An aileron needs a filling that holds its two flat facings, each 0.5 mm thick, apart. It lies in a wing gap 566 mm long and swings 20 degrees each way about a hinge on the upper surface, 66 mm ahead of the trailing edge. From a trailing edge 2.4 mm thick, the upper surface rises at 9.5 degrees and the lower one falls at 2 degrees. Ahead of the hinge, after a gap of 0.5 mm, stands an upright spar. Air loads the hinge with about 0.4 N m, and a stalled servo with 2.6 N m at mid-length. Eighty a year, as light as possible, since weight behind the hinge invites flutter.

Both surfaces are straight, so the core is a plain wedge with one section along its whole length. Rigid foam can be ripped to that on a saw and cut to length, with no mould. It is the lightest way to keep the facings apart, and they take the bending.

The core is 563 mm long, which leaves 1.5 mm free at each end. The section lies 0.5 mm inside the aileron's surface, so the facings finish flush. At the trailing edge only 1.4 mm of foam is left, and it needs care until the facings are on.

The nose stops 0.5 mm behind the hinge line at the top. Below that it slopes back by about 35 degrees. When the aileron swings down, its lower edge moves forward; after the full 20 degrees the face still leans back by some 15 degrees and clears the spar. A square nose would touch the spar after about 4 degrees.

CAD program (build123d, mm):

```python
"""Aileron core."""

import math
from build123d import *

WING_UPPER = (9.5, 0.4, 0.6, ((0.82, 0.115), (1, 0.055)))
WING_LOWER = (2, 0.84, 0.93, ((1, 0.03),))  # flat bottom
WING_FOIL = (WING_UPPER, WING_LOWER)
EDGE = 1.2  # half the trailing edge
TIP_X = 1320
AILERON_X = 754
AILERON_HINGE = 66
FLAP_SKIN = 0.5
FLAP_GAP = 0.5
FLAP_END = 1.5
FLAP_BEVEL = 32


def tan(degrees):
    return math.tan(math.radians(degrees))


def wedge(half, y, inset=0):
    """Height of the straight rear part of an aerofoil half."""
    return EDGE + y * tan(half[0]) - inset / math.cos(math.radians(half[0]))


AILERON_SPAN = TIP_X - AILERON_X


def flap_outline(kind, hinge):
    """The core: a wedge whose nose is bevelled away under the hinge."""
    upper, lower = kind
    nose = hinge - FLAP_GAP
    chin = nose - (wedge(upper, hinge) + wedge(lower, hinge)) * tan(FLAP_BEVEL)
    return [(0, -wedge(lower, 0, FLAP_SKIN)), (chin, -wedge(lower, chin, FLAP_SKIN)), (nose, wedge(upper, nose, FLAP_SKIN)), (0, wedge(upper, 0, FLAP_SKIN))]


outline = flap_outline(WING_FOIL, AILERON_HINGE)
length = AILERON_SPAN - 2 * FLAP_END

with BuildPart() as piece:
    with BuildSketch(Plane.YZ):
        Polygon(*outline, align=None)
    extrude(amount=length / 2, both=True)

result = piece.part
```
